We need 6,000 of these joint housings a year, three for each robot arm. The housing fixes a joint's drive and carries the next link at a right angle.

Datum: the seam with the previous link, z = 0 on the joint's axis.
- The drive seats against a face at z = 44 mm. It has a 90.9 mm pilot above that, a 110 mm bearing below, twelve M4 screws from above on a 102 mm circle and a 4 mm dowel.
- A rubber lip rubs on a 113.6 mm bore up to z = 7.3.
- The neck's axis crosses at z = 74. A 102.99 mm flange with a 101.8 mm nose fills it from x = 63 to 79.5, clamped by twelve radial M4 at x = 73.3. A 3 mm dowel in the flange, at x = 76.5 on the side toward the seam, sets its angle. Its O-ring seals in a 102 mm bore at x = 63 to 66.
- The next housing turns over the neck's end with a 110.5 mm bore.
- A 116 mm cap closes z = 137.5, with four M3 on a 105 mm circle. Its gasket, 113.2 mm across, lies in a recess with its floor at z = 134.15.

Peak torque is 150 Nm. Expect milk splashes.

Two round rooms meeting at a right angle, 6,000 times a year, pay for a pressure die-casting tool, so I use A380. The barrel is 116 mm across, like the cap. Its upper room has 0.6° of draft, so the wall thins from 3.4 mm at the web to 2.5 mm at z = 134.15. Above that, the gasket's recess leaves a 1.3 mm lip under the cap's edge.

A 6 mm web carries the drive, 5.5 mm thick under the screw heads. The peak puts 150 / 0.051 / 12 = 245 N on each screw's place, which clamping friction can take. Spot-faces of 8 mm cut through the casting's 1 mm fillet, so the heads sit flat.

The 91 mm pilot bore, the web's face, the 110.5 mm room and the lip's land are bored in one setting, which keeps the seal concentric with the drive.

The neck ends in a 110 mm rim with a 3.5 mm wall, thin enough for the radial screws to close onto the flange. Its seat is 103 mm, held to H7. A sloped lead-in takes the O-ring into the 102 mm bore, and the ring passes the screw holes untouched.

CAD program (CadQuery, mm):

```python
"""Arm housing."""

import math
import cadquery as cq

DOWEL_PLAY = 0.04
LEAD_IN = 0.4
DRAFT = 1
SEAM = 0.5
PITCH = {2: 0.4, 2.5: 0.45, 3: 0.5, 4: 0.7, 6: 1, 8: 1.25, 10: 1.5, 12: 1, 17: 1, 20: 1.5}  # from M12 up they are fine threads
CLEAR = {2: 2.4, 2.5: 2.9, 3: 3.4, 4: 4.5, 6: 6.6, 8: 9}
COUNTERBORE = {3: 6.5, 4: 8}  # DIN 974-1
COUNTERSINK = 2.24  # ISO 10642: head over thread diameter
MARK_D, MARK_DEPTH, MARK_LENGTH = 2, 0.4, 3  # index marks at the seams: they meet when the joint stands at 0
CAP_RING_T, COVER_T, CAP_LIP = 2.5, 2, 1.3
GASKET_GAP = 1.35
CAP_ANGLES = (45, 135, 225, 315)
GLAND_TOP = 7.3
GEAR_ROOM_GAP = 0.25
SPOT_DEPTH, CAST_FILLET = 0.5, 1  # on the web, under and beside the housing screws
RIM_ANGLES, RIM_SINK, RIM_LEDGE, RIM_DOWEL, RIM_SLOT = range(15, 360, 30), 0.2, 1.4, 3, 5
SEAL_LEAD = 1.5

d, length, neck_z, neck_x, blend = 116, 140, 74, 66, 6
cap_bolt_r, cap_screw, cap_boss_r = 52.5, (3, 12), 3.6
gear_d, stator_d = 110, 85
spline_z, spline_h, roller_w, brim_t = 4, 10, 20, 3
web_bolt_r, web_bolts, web_dowel = 51, 12, 195
recess, rim_h, rim_wall, seal_step, rim_screw_z = 3, 13.5, 3.5, 0.5, 7.3
face_screw, bolt = 4, 4
bore_r, bore_draft = 54.6, 0.6
carrier_t, web_t, gland = 6, 5.5, 1.8

r, gear_r, carrier_r = d / 2, gear_d / 2, stator_d / 2 + 3
neck_r, plug_r = r - 0.2, gear_r - rim_wall
seal_bore_r = plug_r - seal_step
spline_top = spline_z + spline_h
brim_z = spline_top + roller_w + 1
carrier_z = brim_z + brim_t
web_z = carrier_z + carrier_t
web_top = web_z + web_t
floor_z, land_r = web_top + SPOT_DEPTH, gear_r + gland
housing_top = length - CAP_RING_T
cover_z = housing_top - COVER_T
gasket_z = cover_z - GASKET_GAP

neck_plane = cq.Plane((neck_x, 0, neck_z), (0, 0, -1), (1, 0, 0))


def thread_depth(d, engaged):
    """How deep a blind hole is drilled for a screw that goes in so far."""
    return engaged + 3.5 * PITCH[d]


def polar(r, angle):
    return r * math.cos(math.radians(angle)), r * math.sin(math.radians(angle))


def spots(r, angles):
    return [polar(r, angle) for angle in angles]


def lean(height, angle=DRAFT):
    return height * math.tan(math.radians(angle))


def chamfered(outline):
    """The corners (r, z) of a closed outline; a third number breaks that corner."""
    corners = []
    for before, corner, after in zip([outline[-1], *outline], outline, [*outline[1:], outline[0]]):
        if len(corner) == 2:
            corners.append(corner)
            continue
        for other in (before, after):
            share = corner[2] / math.dist(corner[:2], other[:2])
            corners.append((corner[0] + (other[0] - corner[0]) * share, corner[1] + (other[1] - corner[1]) * share))
    return corners


def turned(outline):
    """A piece that is only turned."""
    return cq.Workplane("XZ").polyline(chamfered(outline)).close().revolve(360, (0, 0, 0), (0, 1, 0))


def holes(centres, d, bottom, top, plane="XY"):
    return cq.Workplane(plane).workplane(offset=bottom).pushPoints(centres).circle(d / 2).extrude(top - bottom)


def radial(r, z, angle, plane):
    """A place that looks away from the axis of the given plane."""
    return plane.location * cq.Location((0, 0, 0), (0, 0, 1), angle) * cq.Location((r, 0, z), (0, 1, 0), 90)


def ribbed_bore(r, rib_r, rib_at, angles):
    """A bore with round ribs along its wall."""
    return (
        cq.Sketch()
        .circle(r)
        .push(spots(rib_at, angles))
        .circle(rib_r, mode="s")
        .reset()
        .clean()
        .vertices()
        .filter(lambda v: abs(math.hypot(v.X, v.Y) - r) < 0.01 and abs(v.Y) > 0.01)
        .fillet(2)
        .reset()
    )


def drafted_bore(top, depth, r, rib_r, rib_at, angles, draft=DRAFT):
    """The same as a body, which narrows from the top inward to a floor with round corners."""
    mouth = ribbed_bore(r, rib_r, rib_at, angles)
    floor = ribbed_bore(r - lean(depth, draft), rib_r + lean(depth, draft), rib_at, angles)
    return (
        cq.Workplane("XY", origin=(0, 0, top))
        .placeSketch(mouth, floor.moved(cq.Location(cq.Vector(0, 0, -depth))))
        .loft(ruled=True)
        .faces("<Z")
        .edges()
        .fillet(CAST_FILLET)
    )


def housing_skin():
    """Barrel and neck, blended."""
    barrel = cq.Workplane("XY").cylinder(3 * length, r).rotate((0, 0, 0), (0, 0, 1), 180)
    neck = cq.Workplane(neck_plane).circle(neck_r).extrude(-neck_x)
    span = cq.Workplane("XY", origin=(0, 0, SEAM)).box(4 * d, 4 * d, housing_top - SEAM, centered=(True, True, False))
    rim = cq.Workplane(neck_plane).circle(gear_r).extrude(rim_h)
    return (
        barrel.union(neck)
        .edges()
        .filter(lambda e: e.geomType() not in ("LINE", "CIRCLE"))
        .fillet(blend)
        .intersect(span)
        .union(rim)
    )


def motor_room():
    depth = housing_top + 2 - floor_z
    return drafted_bore(housing_top + 2, depth, bore_r + lean(depth, bore_draft), cap_boss_r, cap_bolt_r, CAP_ANGLES, bore_draft)


def neck_room():
    ledge = seal_bore_r - RIM_LEDGE
    room = turned([
        (0, 6 - neck_x), (ledge - lean(neck_x), 6 - neck_x), (ledge, -recess),
        (seal_bore_r, -recess), (seal_bore_r, rim_h + 1), (0, rim_h + 1),
    ])
    gear_wall = cq.Workplane("XY").circle(gear_r + 2.5).extrude(floor_z).rotate((0, 0, 0), (0, 0, 1), 180)
    return cq.Workplane(obj=room.val().moved(neck_plane.location)).cut(gear_wall)


def gear_side():
    """What is bored in one setting: the carrier's seat, the web's face, the gear room and the land for the seal's lip."""
    room = gear_r + GEAR_ROOM_GAP
    return turned([
        (0, SEAM), (land_r + 0.3, SEAM), (land_r, SEAM + 0.3), (land_r, GLAND_TOP), (room, GLAND_TOP, LEAD_IN),
        (room, web_z), (carrier_r, web_z, LEAD_IN), (carrier_r, floor_z), (0, floor_z),
    ])


def joint_face(body):
    """The rim that takes a drive or a tube flange: twelve radial screws, a slot for the dowel on X and an index mark on Y. The next housing, or a collar, hides it."""
    # From the shoulder over the rim, down to the ledge that the flange stops on. A step narrows the bore's end for a greased O-ring, which so passes the screw holes untouched.
    rim = turned([
        (neck_r, 0), (gear_r, 0), (gear_r, rim_h, LEAD_IN), (plug_r, rim_h, LEAD_IN), (plug_r, SEAL_LEAD),
        (seal_bore_r, 0), (seal_bore_r, -recess), (0, -recess), (0, rim_h + 1), (neck_r, rim_h + 1),
    ])
    body = body.cut(cq.Workplane(obj=rim.val().moved(neck_plane.location)))
    hole, head = CLEAR[face_screw] / 2, COUNTERSINK * face_screw / 2
    sunk = turned([(0, -rim_wall), (hole, -rim_wall), (hole, hole - head), (head + RIM_SINK + 0.1, RIM_SINK + 0.1), (0, RIM_SINK + 0.1)])
    for angle in RIM_ANGLES:
        seat = radial(gear_r - RIM_SINK, rim_screw_z, angle, neck_plane)
        body = body.cut(cq.Workplane(obj=sunk.val().moved(seat)))
    slot = (
        cq.Workplane(neck_plane)
        .workplane(offset=rim_h - RIM_SLOT)
        .center(gear_r - rim_wall / 2, 0)
        .box(rim_wall + 1, RIM_DOWEL + DOWEL_PLAY, RIM_SLOT, centered=(True, True, False))
    )
    mark = holes([(0, neck_r + MARK_D / 2 - MARK_DEPTH)], MARK_D, -MARK_LENGTH, 1, neck_plane)
    return body.cut(slot).cut(mark)


web_spots = spots(web_bolt_r, [k * 360 / web_bolts for k in range(web_bolts)])
screw_d, screw_length = cap_screw

piece = (
    housing_skin()
    .cut(motor_room())
    .cut(neck_room())
    .cut(gear_side())
    .cut(holes(web_spots, CLEAR[bolt], web_z, web_top))
    .cut(holes(web_spots, COUNTERBORE[bolt], web_top, housing_top))  # spot-faces, which run out up the drafted wall
    .cut(holes([polar(web_bolt_r, web_dowel)], bolt + DOWEL_PLAY, web_z, floor_z + CAST_FILLET))
    .cut(holes([(-r - MARK_D / 2 + MARK_DEPTH, 0)], MARK_D, 0, SEAM + MARK_LENGTH))
    .cut(holes([(0, 0)], d - 2 * CAP_LIP, gasket_z, length))
    .cut(holes(spots(cap_bolt_r, CAP_ANGLES), screw_d, length - thread_depth(screw_d, screw_length), length))
)

result = joint_face(piece)
```
